Background: this housing closes the cable opening at the back of a painting robot's base and carries its connections. 300 a year; paint mist outside, up to 2 kPa of air pressure inside.

Datum: centre of the four M5 threads on the base's flat pad, which is 141 wide at the top, 148 at the bottom, and reaches 93 up and 95 down; "out" is the distance from the pad.
- Pad: M5 threads at (±61, ±55); cable window 96 × 44, centred 67 below; gasket 1.2 thick.
- Rear: two connectors at (±31, +5), cut-out 35 × 82, M4 screws 32 × 103 apart.
- Roof, 19 out: relief valve M12 × 1.5, stem 16 long; a 26 mm flow switch screws onto it inside.
- Floor, 36 left and 73 out: pressure switch, 30 across, with a 10 mm long M10 nipple.
- Left side: M16 × 1.5 socket, 39 out and 71 below; battery lid 76 × 102, 54 out at mid-height, M4 screws 62 × 74 apart, passing a pack 84 × 34.

Four sides carry fittings, so I want one tight shell with thick places only where threads need them. A sand casting in A356 gives that at 300 a year, with 1.2° of draft toward the back.

The walls are 6 mm, which gives the connectors' M4 screws 1.5 diameters of thread. The left side thickens to between 11 and 13 mm behind the lid's milled seat. Inside, the floor has a milled pad that makes it about 9.4 mm thick, so that nearly all of the M10 nipple is in thread, and the roof has one for the flow switch. Both pads run on to the back wall, so that risers at their ends can feed them as the casting freezes; the 6 mm wall alone would freeze first.

The thick left side and the two pads have the same 1.2° inside and thicken toward the back, the left side by about 2 mm at the back wall. Straight faces there, up to 103 mm long, would tear the sand as the core leaves its box.

The fixing screws sit in solid columns along the sides. Their heads bear 10 mm from the rim, and a driver reaches them through 10 mm bores from the rear, beside the connectors. The lid's opening is 48 × 86 mm, which lets the pack through.

CAD program (CadQuery, mm):

```python
"""Connector box. Seen from the rear, x is to the right, y toward the base and z up; the brief's datum lies at (0, -165, 115), and "out" is along -y."""

import math
import cadquery as cq

DRAFT = 1.2
STOCK = 3
GASKET = 1.2
PITCH = {3: 0.5, 4: 0.7, 5: 0.8, 6: 1, 8: 1.25, 10: 1.5, 12: 1.75, 32: 1.5}
TAP_DRILL = {3: 2.5, 4: 3.3, 5: 4.2, 6: 5, 8: 6.8, 10: 8.5, 12: 10.2, 32: 30.5}
CLEAR = {3: 3.4, 4: 4.5, 5: 5.5, 6: 6.6, 8: 9, 10: 11, 12: 14}
COUNTERBORE = {3: 6, 4: 8, 5: 10, 6: 11, 8: 14, 10: 18}


def tan(a):
    return math.tan(math.radians(a))


def corners(u, v, about=(0, 0)):
    return [(about[0] + a * u, about[1] + b * v) for a in (1, -1) for b in (1, -1)]


PAD_FACE = -165
BOX_W, BOX_H, BOX_Z, BOX_R, BOX_BACK, BOX_WALL = 144, 186, 115, 14, -272, 6
BOX_RIM = PAD_FACE - GASKET
SOCKETS = [(31, 120), (-31, 120)]  # size 16B bulkhead housings: power right, encoders left
SOCKET_CUTOUT = (35, 82)
VENT_Y = -184
FLOW_Z = (160, 200)
SAFE_AT = (-204, 44)
SAFE_SEAT = -70
SAFE_SPOT = 22
SAFE_M = 16
SWITCH_AT = (-36, -238)
SWITCH_Z = 33
SWITCH_M = 10
SWITCH_PADS = [(SWITCH_AT, 32, SWITCH_Z, 1), ((0, VENT_Y), 24, FLOW_Z[1], -1)]  # each switch is screwed home on a milled pad: place, size, face, and the way it looks
HATCH_AT, HATCH, HATCH_WINDOW, HATCH_T = (-219, BOX_Z), (76, 102), (48, 86), 5  # the battery's lid on the box's left side
HATCH_SEAT, HATCH_PAD = -68, -57
HATCH_X = HATCH_SEAT - GASKET
BOX_SCREWS, BOX_SCREW_M, BOX_SCREW_SEAT = corners(61, 55, (0, BOX_Z)), 5, BOX_RIM - 10
SOCKET_SCREWS, SOCKET_SCREW_M = [p for s in SOCKETS for p in corners(16, 51.5, s)], 4
HATCH_SCREWS, HATCH_SCREW_M, HATCH_SCREW_LENGTH = corners(31, 37, HATCH_AT), 4, 12


def along(axis, h):
    """A distance along an axis, as measured along its workplane's normal."""
    return -h if axis == "y" else h


def facing(axis, h):
    """A workplane at h along an axis; its coordinates are the other two, in the order x, y, z."""
    return cq.Workplane({"x": "YZ", "y": "XZ", "z": "XY"}[axis]).workplane(offset=along(axis, h))


def rounded(w, h, r):
    sketch = cq.Sketch().rect(w, h)
    return sketch.vertices().fillet(r).reset() if r else sketch


def prism(axis, w, h, r, about, a, b, draft=0):
    """A rounded rectangle extruded from a to b; with draft it narrows toward b."""
    start = facing(axis, a).center(*about)
    length = along(axis, b - a)
    if not draft:
        return start.placeSketch(rounded(w, h, r)).extrude(length)
    d = abs(length) * tan(draft)
    end = rounded(w - 2 * d, h - 2 * d, r - d if r else 0)
    return start.placeSketch(rounded(w, h, r), end.moved(cq.Location(cq.Vector(0, 0, length)))).loft(ruled=True)


def pad(x, front, z):
    """A thick place in the box's wall, cut from the room; it runs from front to the back wall, and widens toward it for the core's draft."""
    about = (sum(x) / 2, sum(z) / 2)
    return prism("y", abs(x[1] - x[0]), abs(z[1] - z[0]), 0, about, front, BOX_BACK, -DRAFT)


def barrel(axis, d, a, b, at):
    return facing(axis, a).pushPoints(at).circle(d / 2).extrude(along(axis, b - a))


form = (
    prism("y", BOX_W, BOX_H, BOX_R, (0, BOX_Z), BOX_RIM + STOCK, BOX_BACK, DRAFT)
    .faces("<Y").edges().fillet(2.5)
)

room = (
    prism("y", BOX_W - 2 * BOX_WALL, BOX_H - 2 * BOX_WALL, BOX_R - 4, (0, BOX_Z), BOX_RIM + STOCK, BOX_BACK + BOX_WALL, DRAFT)
    .faces("<Y").edges().fillet(3)
)
for x, z in BOX_SCREWS:  # lugs
    room = room.cut(prism("y", 37, 14, 6.8, (x + math.copysign(11.5, x), z), BOX_RIM + STOCK, BOX_BACK, -DRAFT))
room = room.cut(pad((-BOX_W / 2, HATCH_PAD), BOX_RIM + STOCK, [z for _, z in BOX_SCREWS[:2]]))  # the lid's pad
for (x, y), size, face, way in SWITCH_PADS:  # they run on to the back wall, where risers feed them
    room = room.cut(pad((x - size / 2, x + size / 2), y + size / 2, (face + way * STOCK, BOX_Z - way * BOX_H / 2)))

VENT_FACE, VENT_SEAT = BOX_Z + BOX_H / 2 - 1, 20

box = form.cut(room).cut(barrel("y", 300, BOX_RIM, BOX_RIM + STOCK, [(0, BOX_Z)]))
for at in SOCKETS:
    box = box.cut(prism("y", *SOCKET_CUTOUT, 4.5, at, BOX_BACK, BOX_BACK + BOX_WALL + 1))
box = (
    box
    .cut(barrel("y", CLEAR[BOX_SCREW_M], BOX_SCREW_SEAT, PAD_FACE, BOX_SCREWS))
    .cut(barrel("y", COUNTERBORE[BOX_SCREW_M], BOX_BACK, BOX_SCREW_SEAT, BOX_SCREWS))
    .cut(barrel("y", SOCKET_SCREW_M, BOX_BACK, BOX_BACK + BOX_WALL + 1, SOCKET_SCREWS))
)
for place, size, face, way in SWITCH_PADS:
    box = box.cut(prism("z", size + 2, size + 2, 0, place, face, face + way * (STOCK + 1)))  # 1 more for the draft
box = (
    box
    .cut(barrel("z", VENT_SEAT, VENT_FACE, VENT_FACE + 2, [(0, VENT_Y)]))
    .cut(barrel("z", 12, VENT_FACE, VENT_FACE - BOX_WALL - 1, [(0, VENT_Y)]))
    .cut(barrel("z", SWITCH_M, BOX_Z - BOX_H / 2, SWITCH_Z, [SWITCH_AT]))
    .cut(barrel("x", SAFE_SPOT, -BOX_W / 2, SAFE_SEAT, [SAFE_AT]))
    .cut(barrel("x", SAFE_M, SAFE_SEAT, HATCH_PAD, [SAFE_AT]))
    .cut(prism("x", HATCH[0] + 2, HATCH[1] + 2, 9, HATCH_AT, -BOX_W / 2, HATCH_SEAT))
    .cut(prism("x", *HATCH_WINDOW, 7, HATCH_AT, HATCH_SEAT, HATCH_PAD + 2))  # the draft adds up to 1.7 here
)

# The lid's tapped holes: the full thread ends two pitches past the screw's tip;
# the hole is drilled two pitches deeper and ends in the drill's point.
r = TAP_DRILL[HATCH_SCREW_M] / 2
floor = HATCH_X - HATCH_T + HATCH_SCREW_LENGTH + 2 * PITCH[HATCH_SCREW_M]
end = floor + 2 * PITCH[HATCH_SCREW_M]
tapped = (
    cq.Workplane("XY")
    .polyline([
        (HATCH_SEAT, 0),
        (HATCH_SEAT, HATCH_SCREW_M / 2),
        (floor, HATCH_SCREW_M / 2),
        (floor, r),
        (end, r),
        (end + r * tan(20), 0),
    ])
    .close()
    .revolve(360, (0, 0, 0), (1, 0, 0))
)
for y, z in HATCH_SCREWS:
    box = box.cut(tapped.translate((0, y, z)))

result = box
```
